- Closes the back of a robot's base and carries every outside connection.
- Datum: centre of the opening, seen from outside; x to the right, y up.
- Base: 184 × 104 opening in a flat 216 × 136 face, with eight M4 threads at x = −100, 0, 100 and y = −60, 0, 60 (none at the centre). An earth block behind it reaches up to y = −33, from x = −86 to −54.
- Two heavy connectors: each 49 × 93 with its levers, on four M4 screws 32 × 83 apart; the 32 × 54 back passes through.
- Battery: 34 × 54 case, 58 × 60 flange, two M4 screws 46 apart; changed from outside.
- Signal socket and air inlet: M16 necks, Ø20 flanges, lock nuts behind.
- One M4 earth point.
- Load: 200 N when a heavy connector is pushed home.
- Workshop use, frequent replugging.
- 400 a year.

A flat plate with many openings suits laser cutting, and 400 a year pay for no press tool. I use 4 mm S235, thick enough to tap M4 straight into it, so the connectors, battery and earth screw need no nuts.

The heavy connectors stand side by side at x = −56 and 0, which leaves 7 mm between their levers. Their 35 × 60 openings end at y = −30, above the earth block. The battery's opening is at (60, −20), 0.3 mm larger than its case all round. The two Ø16.2 holes lie above it at (42, 37) and (72, 37), and the earth thread at (80, 17).

Pushing a connector home bends the plate over the 120 mm between its screw rows: 200 × 120 / 4 = 6,000 N mm. Most of this falls on the strips beside the connector's opening. At the middle connector they are narrowest, 21 and 25.2 mm: if they took it all, their 123 mm³ would bear about 49 MPa, well under the 235 MPa at which S235 yields.

The plate is tumbled and zinc-plated.

The model, in OpenSCAD:

```openscad
// Connector panel.

$fn = 96;

CLEARANCE = 4.5;  // M4, ISO 273

PANEL_WIDTH = 216;
PANEL_HEIGHT = 136;
PANEL_LAND = 16;
SHEET = 4;
SHEET_M = 4;
SOCKET_AT = [[-56, 0], [0, 0]];  // size 10 B bulkhead housings
SOCKET_CUT = [35, 60];
SOCKET_HOLES = [32, 83];
USER_AT = [42, 37];
AIR_AT = [72, 37];
NECK_HOLE = 16.2;
EARTH_AT = [80, 17];
BATTERY_AT = [60, -20];
BATTERY_SPAN = 46;
BATTERY_CASE = [34, 54];

PANEL_SCREWS = [
    for (u = [-1:1], v = [-1:1]) if (u != 0 || v != 0)
        [u * (PANEL_WIDTH - PANEL_LAND) / 2, v * (PANEL_HEIGHT - PANEL_LAND) / 2]
];
SOCKET_SCREWS = [
    for (at = SOCKET_AT, u = [1, -1], v = [1, -1])
        at + [u * SOCKET_HOLES[0] / 2, v * SOCKET_HOLES[1] / 2]
];
BATTERY_SCREWS = [for (side = [1, -1]) BATTERY_AT + [side * BATTERY_SPAN / 2, 0]];

module rounded_rectangle(size, r) {
    offset(r = r)
        square([size[0] - 2 * r, size[1] - 2 * r], center = true);
}

module holes(points, d) {
    for (p = points)
        translate(p)
            circle(d = d);
}

// socket, battery and earth screws
module panel_threads() {
    holes(concat(SOCKET_SCREWS, BATTERY_SCREWS, [EARTH_AT]), SHEET_M);
}

module panel() {
    linear_extrude(height = SHEET)
        difference() {
            rounded_rectangle([PANEL_WIDTH, PANEL_HEIGHT], PANEL_LAND / 2);
            holes(PANEL_SCREWS, CLEARANCE);
            for (at = SOCKET_AT)
                translate(at)
                    rounded_rectangle(SOCKET_CUT, 2);
            translate(BATTERY_AT)
                rounded_rectangle(BATTERY_CASE + [0.6, 0.6], 4);
            holes([USER_AT, AIR_AT], NECK_HOLE);
            panel_threads();
        }
}

panel();
```
